Design the wheel body for the drive of an indoor serving robot. All distances run along the axle from the face of the spacer ring that the wheel bears on; "inboard" is toward the robot.

- Axle: 12 mm, ending 17.5 mm outboard, with a 4 × 4 × 14 key sunk 2.5 mm. An M4 screw with a 16 mm washer in its end holds the wheel on.
- Tyre: polyurethane, 120 × 30, bore 100, bonded on. Its middle is 10 mm inboard.
- Bearing housing, which stands still: 42 mm in diameter, up to 3 mm inboard. Its 68 mm flange starts 24 mm inboard, with screw heads up to 20 mm inboard.
- Load: 200 N steady, 400 N when the robot leans; 7.2 N m peak torque.
- Floors may be wet from mopping.
- 240 a year.

The tyre has to run round a housing that stands still, so the wheel is a dish: a rim 100 mm across and 30 mm wide, closed by a 5 mm web at its outer side. The rim is 4 mm thick, which leaves 12 mm all round the housing's flange. The web's inner face bears on the spacer and clears the housing by 3 mm.

A web of 5 mm is too short for the key, so a 26 mm hub stands 13 mm outward. That makes 18 mm of bore, 0.5 mm more than the axle, and the washer clamps the hub and not the axle's end.

At 7.2 N m the key pushes with 1,200 N on about 15 mm², or 80 MPa, which 6061-T6 takes. Rim, dish and bore are turned in one chucking, so the tread runs true to the axle. The keyway is broached.

CAD program (build123d, mm):

```python
"""Wheel. Dished, so that the tread runs over the bearings.

z runs outboard along the axle from the robot's middle; the spacer's face is at z = 190.
"""

from build123d import *

LOW = (Align.CENTER, Align.CENTER, Align.MIN)
HIGH = (Align.CENTER, Align.CENTER, Align.MAX)
TRACK = 360
WHEEL_W = 30
RIM_D = 100
RIM_WALL = 4
BEARING_IN = 12
KEY = 4
KEY_IN_HUB = 1.8
HUB_D = 26
HUB_END = 208
WHEEL_WEB = 5
WHEEL_OUT = (TRACK + WHEEL_W) / 2

with BuildPart() as wheel:
    with Locations((0, 0, WHEEL_OUT)):
        Cylinder(RIM_D / 2, WHEEL_W, align=HIGH)
        Cylinder(HUB_D / 2, HUB_END - WHEEL_OUT, align=LOW)
    with Locations((0, 0, WHEEL_OUT - WHEEL_WEB)):
        Cylinder(RIM_D / 2 - RIM_WALL, WHEEL_W, align=HIGH, mode=Mode.SUBTRACT)
    chamfer(wheel.edges().group_by(Axis.Z)[0] + wheel.edges().group_by(Axis.Z)[-1], 0.5)
    with BuildSketch():
        Circle(BEARING_IN / 2)
        Rectangle(BEARING_IN / 2 + KEY_IN_HUB, KEY, align=(Align.MIN, Align.CENTER))
    extrude(amount=HUB_END, mode=Mode.SUBTRACT)

result = wheel.part
```
